When a robot vacuum's dock empties the robot, dusty air blows through a round port, 28 mm in diameter, into a throwaway bag. The port is in an upright plastic face. The bag's card collar, 60 mm wide with a 22 mm hole, slides down in front of it between rails, and stops with a gap to the face of 2.8 mm at the port's centre. The gap widens upward, by 0.35 mm over 20 mm. The collar's lower edge is bevelled at the back, 2.7 mm deep over 10 mm, to ride over the seal. Seal it against up to 17 kPa, for every bag the user ever fits, without making the bag hard to push in. Each dock has one such port, so 200,000 seals are needed a year.

Card is never quite flat, and this gap is wedge-shaped, so the seal must be soft and thick for its gap. A foam ring, 4 mm thick, is squeezed to 2.8 at the middle, or by 30 %. At its upper and lower edges the squeeze is about 21 and 39 %, so it touches all round.

The ring's hole is 28 mm, equal to the port, so that it leaves no step for dust to settle on. Its outside is 40 mm. The 6 mm width resists being rolled over by the sliding collar, and stays well within the collar's 60 mm. The foam must be closed-cell, as open cells would let dusty air through, and it must stay springy though a bag squeezes it for years. EPDM sponge takes a set and can lose a third of its push or more, so the ring is of silicone sponge, which loses far less. A soft grade that takes 30 kPa at a squeeze of 25 % presses with about 25 kPa at the upper edge when new, and can lose three tenths of that before it falls to the 17 to be held. Over 640 mm² it pushes on the collar with about 23 N. With friction of about 0.5 on the foam and 0.3 on the rails, the bag takes some 18 N to slide in, which is easy by hand.

It is glued to the fixed face, with a silicone adhesive, as few others hold on silicone, so it stays when the bag is thrown away. A steel-rule die cuts it from sheet.

CAD program (build123d, mm):

```python
"""Bag seal. Foam ring round the port; the bag's collar squeezes it by 30 %. It lies flat here: Z is the port's axis, and the glued side is on z = 0."""

from build123d import *

BAG_SEAL_T = 4


def poly(points):
    """A polygon; a corner given as (x, y, r) is rounded."""
    flat = [p[:2] for p in points]
    area = sum(a[0] * b[1] - a[1] * b[0] for a, b in zip(flat, flat[1:] + flat[:1]))
    with BuildSketch() as s:
        Polygon(*(flat if area > 0 else flat[::-1]), align=None)
        for p in points:
            if len(p) > 2:
                fillet(s.vertices().sort_by_distance((p[0], p[1], 0))[0], p[2])
    return s.sketch


def turned(profile, start=0, end=360):
    """A profile of (radius, z) swept about Z, between two angles from -Y toward +X."""
    return Solid.revolve(Rot(0, 0, start - 90) * (Plane.XZ * poly(profile).face()), end - start, Axis.Z)


def ring(r0, r1, z0, z1, start=0, end=360):
    return turned([(r0, z0), (r1, z0), (r1, z1), (r0, z1)], start, end)


def join(*solids):
    add(list(solids))


with BuildPart() as p:
    join(ring(14, 20, 0, BAG_SEAL_T))

result = p.part
```
